To tune a vacuum capacitor, a Tr10x1.5 stainless screw turns at a fixed height and lifts a sleeve that cannot turn; the nut between them carries 1,600 N, is trimmed all day in grease, and also ends the stroke both ways. Heights start at the sleeve's top face in its lowest position: the sleeve is 27.96 mm across, with a 16 mm bore 72 mm deep and four M3 threads on a 22 mm circle; level with that face lies a stop washer of 29 mm bore, under a snap ring that leaves 38.6 mm free, and the upper stop is a ceiling with an 18 mm hole at 50 mm. The stroke is 46 mm, the motor may run into either end at 2 N m, which loads the lower stop with about 3,500 N, and we build 300 units a year with one nut each.

Bronze runs well on a greased stainless screw, so the nut is turned from it, as a flange with a body below.

- **Thread:** 24 mm gives 16 turns. Their flanks cover 16 × π × 9.25 × 0.75 = 349 mm², so 1,600 N presses with 4.6 MPa.
- **Body:** 20 mm of that length sits inside the sleeve, where it costs no height. At 15.95 mm across, it centres in the 16 mm bore.
- **Flange thickness:** 4 mm, because the stops are 50 mm apart and the stroke is 46 mm.
- **Flange diameter:** 35 mm passes the snap ring and overlaps the washer. Inside its 0.5 mm chamfer it bears on π/4 × (34² − 29²) = 247 mm², or 14 MPa at 3,500 N.
- **Screws:** the sleeve hangs on four M3 screws at 400 N each, 80 MPa on 5 mm². They are countersunk, so the flange meets the ceiling and not their heads.

The model, in OpenSCAD:

```openscad
// Drive nut. Its flange is the stop at both ends of the stroke.

$fn = 96;

SLIP = 0.05;
BREAK = 0.5;
CSK_D = 6.8;  // ISO 10642 M3
CSK_HOLE = 3.4;
THREAD_D = 10;
DRY_BORE = 16;
NUT_D = 35;
NUT_FLANGE = 4;
NUT_BODY = 20;
NUT_PCD = 22;
NUT_SCREWS = 4;
eps = 0.01;

// Flange and body around the thread's bore, with their rims chamfered
module nut() {
    flange_r = NUT_D / 2;
    body_r = (DRY_BORE - SLIP) / 2;
    rotate_extrude()
        polygon([
            [THREAD_D / 2, -NUT_BODY],
            [body_r - BREAK, -NUT_BODY],
            [body_r, -NUT_BODY + BREAK],
            [body_r, 0],
            [flange_r - BREAK, 0],
            [flange_r, BREAK],
            [flange_r, NUT_FLANGE - BREAK],
            [flange_r - BREAK, NUT_FLANGE],
            [THREAD_D / 2, NUT_FLANGE]
        ]);
}

// Countersunk screw hole through the flange, 90 degrees at the head
module screw_hole() {
    rotate_extrude()
        polygon([
            [0, -eps],
            [CSK_HOLE / 2, -eps],
            [CSK_HOLE / 2, NUT_FLANGE - (CSK_D - CSK_HOLE) / 2],
            [CSK_D / 2 + eps, NUT_FLANGE + eps],
            [0, NUT_FLANGE + eps]
        ]);
}

difference() {
    nut();
    for (i = [0 : NUT_SCREWS - 1])
        rotate([0, 0, i * 360 / NUT_SCREWS])
            translate([NUT_PCD / 2, 0, 0])
                screw_hole();
}
```
